Inside each battery's switch box, one conductor must share the current from the contactor among four motor fuses. It carries 452 A for minutes and 523 A for seconds.

Take the contactor's M8 stud as origin, with z = 0 on the shoulder where your part lies. The fuses' near holes, for M5 screws, are at x = 22 and y = -49, -30, -11 and 8. Their far ends rest on socket terminals at z = 3, and the fuses must lie flat.

Keep at least 5 mm of air to other live metal: the main fuse ends at x = -19, and the negative conductor begins at y = -62. The sockets' housings start at x = 45.

The box is closed, and dew can get in. A craft has four of these boxes; that makes twenty parts a year.

All the holes lie in one plane, so a flat L of copper does the job, laser cut with no bends. Copper 3.04 mm thick brings the fuses level with the socket terminals.

The short leg is 24 mm wide. Between stud and fuses it carries everything: 452 / (24 × 3.04) = 6.2 A/mm², and 7.2 at the peak. The long leg is 20 mm wide. Below the junction only two fuses hang on it, so 226 A passes, or 3.7 A/mm².

The L ends at x = -11 and y = -56, which leaves 8 mm of air to the main fuse and 6 mm to the negative conductor.

The stud's hole is 8.6 mm and the four fuse holes are 5.5, loose enough for the scatter of bought parts. Corners have a 1 mm radius. The bar is tumbled to take off burrs and left bare, so its contact faces must be kept free of tarnish. As dew gets into the box, they are brushed bright and thinly coated with contact grease just before the bar is bolted down.

The model, in CadQuery:

```python
"""Bus bar. The contactor's stud stands at x = 286, y = 37; z = 0 is the bar's underside, on the stud's shoulder."""

import cadquery as cq

POLE_Y = 37
BAR_T = 3.04
BAR_W = 24
SPINE_W = 20
STUD_X = (258, 286)
BRANCH_X = 363
BRANCH_Y = (-12, 7, 26, 45)
BRANCH_POLES = 25
BRANCH_FUSE_PITCH = 30
SPINE_X = (BRANCH_X - BRANCH_POLES - BRANCH_FUSE_PITCH, BRANCH_X + BRANCH_POLES)  # of the plus and the minus bar
SPINE_Y = (BRANCH_Y[0] - 7, BRANCH_Y[-1] + 7)
spine_x = SPINE_X[0]
pole_y = POLE_Y

start = min(SPINE_Y[0], pole_y - BAR_W / 2)
bar = (
    cq.Workplane("XY")
    .moveTo(STUD_X[1] - 11, pole_y)
    .rect(spine_x - STUD_X[1] + 11, BAR_W, centered=(False, True))
    .extrude(BAR_T)
)
spine = (
    cq.Workplane("XY")
    .moveTo(spine_x, start)
    .rect(SPINE_W, SPINE_Y[1] - start, centered=(True, False))
    .extrude(BAR_T)
)
stud_hole = cq.Workplane("XY").moveTo(STUD_X[1], pole_y).circle(4.3).extrude(BAR_T)
branch_holes = (
    cq.Workplane("XY")
    .pushPoints([(spine_x, y) for y in BRANCH_Y])
    .circle(2.75)
    .extrude(BAR_T)
)

result = bar.union(spine).edges("|Z").fillet(1).cut(stud_hole).cut(branch_holes)
```
